A welding torch's bracket has to be held out in front of a robot's tool flange, and this part joins the two. From the flange's face: four M6 threads on a 50 mm circle at 45 degrees, a recess of 31.5 mm diameter and 6 mm depth, and a 6 mm dowel at 0 degrees on the same circle, standing out 4 mm. The bracket clamps a 16 mm shank between 113 and 137 mm, and a 6 mm cross pin at 125 mm, which runs from 90 to 270 degrees, square to the dowel's radius, fixes it. A cover slides on from the front, with a 63 mm bore for its first 20 mm and 16.5 mm from there to 65 mm. In use it carries 60 N; if the torch strikes something, the last axis can twist it with 150 N m. Make 20 a year.

The strike sets the material. A 16 mm shank under 150 N m sees about 190 MPa in shear, and 270 across the pin's hole, where mild steel would yield at about 135. So it is 42CrMo4, turned in one piece from bar that is bought hardened and tempered.

The flange is 63 mm across and 12 mm thick. With 6 mm screw heads it ends at 18 mm, inside the cover's 20 mm pocket, and its rim centres the cover. The shank's root widens as a cone, from 16 to 22 mm, and is also finished by 18 mm, before the cover's narrow bore begins.

A 4 mm spigot centres the stem in the recess. The dowel therefore needs only to set the angle, so it gets a radial slot, 7 × 6 mm, and can't fight the spigot.

The cross hole at 125 mm is reamed to 5.98 mm, so the pin stays in the stem.

The model, in CadQuery:

```python
"""Tool stem."""

import cadquery as cq

CLEAR = {3: 3.4, 4: 4.5, 5: 5.5, 6: 6.6, 8: 9, 10: 11}
FIT = 0.04
LEAD_IN = 0.5
DOWEL_D = 6
DOWEL_DEEP = 5.5
TOOL_D = 63
TOOL_RECESS = 31.5
TOOL_BOLTS = dict(pcd=50, n=4, m=6, start=45)
TOOL_DOWEL_PCD = 50
STEM_D, STEM_L, STEM_FLANGE_T, STEM_SPIGOT_H, STEM_ROOT = 16, 137, 12, 4, 6  # flange and root
STEM_SLOT_L = DOWEL_D + 1  # the spigot centres the stem; a radial slot on the dowel sets only its angle
BOSS_H = 24
CROSS_PIN = (6, 30)
CROSS_PIN_SEAT = CROSS_PIN[0] - 0.02  # reamed undersize in the stem

SPIGOT_R = (TOOL_RECESS - FIT) / 2
FLANGE_R = (TOOL_D - FIT) / 2
STEM_R = (STEM_D - FIT) / 2

TOOL_STEM = [
    (0, -STEM_SPIGOT_H),
    (SPIGOT_R - LEAD_IN, -STEM_SPIGOT_H),
    (SPIGOT_R, -STEM_SPIGOT_H + LEAD_IN),
    (SPIGOT_R, 0),
    (FLANGE_R, 0),
    (FLANGE_R, STEM_FLANGE_T - LEAD_IN),
    (FLANGE_R - LEAD_IN, STEM_FLANGE_T),
    ((STEM_D + STEM_ROOT) / 2, STEM_FLANGE_T),
    (STEM_R, STEM_FLANGE_T + STEM_ROOT),
    (STEM_R, STEM_L - LEAD_IN),
    (STEM_R - LEAD_IN, STEM_L),
    (0, STEM_L),
]

stem = cq.Workplane("XZ").polyline(TOOL_STEM).close().revolve(360, (0, 0, 0), (0, 1, 0))

bolt_holes = (
    cq.Workplane("XY")
    .polarArray(TOOL_BOLTS["pcd"] / 2, TOOL_BOLTS["start"], 360, TOOL_BOLTS["n"])
    .circle(CLEAR[TOOL_BOLTS["m"]] / 2)
    .extrude(STEM_FLANGE_T)
)
dowel_slot = (
    cq.Workplane("XY")
    .center(TOOL_DOWEL_PCD / 2, 0)
    .slot2D(STEM_SLOT_L, DOWEL_D)
    .extrude(DOWEL_DEEP)
)
cross_hole = (
    cq.Workplane("XZ")
    .center(0, STEM_L - BOSS_H / 2)
    .circle(CROSS_PIN_SEAT / 2)
    .extrude(STEM_D, both=True)
)

result = stem.cut(bolt_holes).cut(dowel_slot).cut(cross_hole)
```
